- One of two identical shoes that stand back to back and lock a carriage by spreading onto two shafts.
- Datum: the rail's centre line at the height of the carriage's underside; y outward, z up.
- Shaft: 6 mm, hard chromed, at y 11, z −5.75. It must not be scored.
- Pivot pin between the shoes: 4 x 14 mm at y 0, z 0.5.
- Slot in the carriage: z 1 to 10.5, corner radii 2.1 mm, 15 mm long, of which the end cap's inner walls leave the shoes 14.2 mm. Ledges 1 mm thick reach in to y 9.5 on the flat wall's side and to y 10 on the stud's.
- The head is pressed at y 12, z 4.5, by a flat wall or by a stud's 4.8 mm tip, with up to 2,600 N.
- Released, one head gets 0.5 mm of room. A spring, 3.5 mm in diameter and 10 mm long as fitted, parts the heads at z 7.1.
- 10,000 a year.

Brass C360 is softer than the chromed shaft, so the shoe wears and the shaft doesn't. The whole outline is one profile, milled on the end of a sawn bar and faced off at 14 mm, which leaves 0.1 mm of play at each side in the slot.

The shoe is a lever about the pin. The head is pressed 4 mm above it and the sole meets the shaft 6.25 mm below, so 2,600 N becomes about 1,700 N on the shaft.

The sole is hollowed to a 4 mm radius, a little flatter than the shaft, so the pair can settle. The head has a 50 mm crown, highest at the stud's height, on which it can rock.

The back stands 1 mm off the centre line. That leaves 2 mm between the shoes for rocking, and a seat 1 mm deep for the pin. A hollow under the head clears the slot's ledge. The spring sits 4 mm deep in a 3.8 mm hole.

The part in build123d (millimetres):

```python
"""Brake shoe. Lies on its side: x is the brief's y, y is its z, and z runs along the rail from the shoe's middle."""

from build123d import *

EDGE = 0.5  # radius of the back's two corners
RING_UP = 5.75
WIDTH = 46
SHAFT_D = 6
SHAFT_Y = 11
STUD_Z = 4.5
COLLAR_GAP = 1
STUD_L = 12
SHOE_W = 14
SHOE_BACK, SHOE_FACE, SHOE_FOOT, SHOE_CHIN, SHOE_TOP = 1, 8.6, -8.6, 1.2, 9.8
CROWN_R, BROW_R, SOLE_R = 50, 4, 4  # the sole is a little flatter than the shaft, so that the pair can settle
SLOT_R = 2.1
LEDGE_W = 2.5
PIVOT_D, PIVOT_Z, PIVOT_PLAY = 4, 0.5, 0.04  # ISO 8734, as long as the shoes are wide
SPRING_FITTED = 10
SPRING_HOLE_D, SPRING_Z = 3.8, 7.1
LEVER_Y = -WIDTH / 2 - COLLAR_GAP
CROWN_Y = -LEVER_Y - STUD_L


def rounded(corners):
    """The face within corners (u, v, radius)."""
    with BuildSketch(mode=Mode.PRIVATE) as face:
        Polygon(*[c[:2] for c in corners], align=None)
        for u, v, r in corners:
            if r:
                fillet(face.vertices().sort_by_distance((u, v, 0))[0], r)
    return face.sketch


with BuildPart() as shoe:
    with BuildSketch():
        add(rounded([(SHOE_BACK, SHOE_FOOT, EDGE), (SHOE_FACE, SHOE_FOOT, 0), (SHOE_FACE, SHOE_CHIN - SLOT_R, 0),
                     (CROWN_Y - LEDGE_W, SHOE_CHIN, 0), (WIDTH / 2, SHOE_CHIN, 0), (WIDTH / 2, SHOE_TOP, 0), (SHOE_BACK, SHOE_TOP, EDGE)]))
        with Locations((CROWN_Y - CROWN_R, STUD_Z)):  # the crown bears on the stud or on the slot's wall
            Circle(CROWN_R, mode=Mode.INTERSECT)
        for z, r in ((SHOE_CHIN, SLOT_R), (SHOE_TOP, BROW_R)):
            fillet(vertices().sort_by_distance((CROWN_Y, z, 0))[0], r)
        for at, r in (((SHAFT_Y - SHAFT_D / 2 + SOLE_R, -RING_UP), SOLE_R), ((CROWN_Y - LEDGE_W, SHOE_CHIN - SLOT_R), SLOT_R),
                      ((-PIVOT_PLAY / 2, PIVOT_Z), (PIVOT_D + PIVOT_PLAY) / 2)):
            with Locations(at):  # hollows for the shaft, the slot's ledge and the pin
                Circle(r, mode=Mode.SUBTRACT)
    extrude(amount=SHOE_W / 2, both=True)
    with Locations(Pos(0, SPRING_Z) * Rot(Y=90)):
        Cylinder(SPRING_HOLE_D / 2, SPRING_FITTED, mode=Mode.SUBTRACT)

result = shoe.part
```
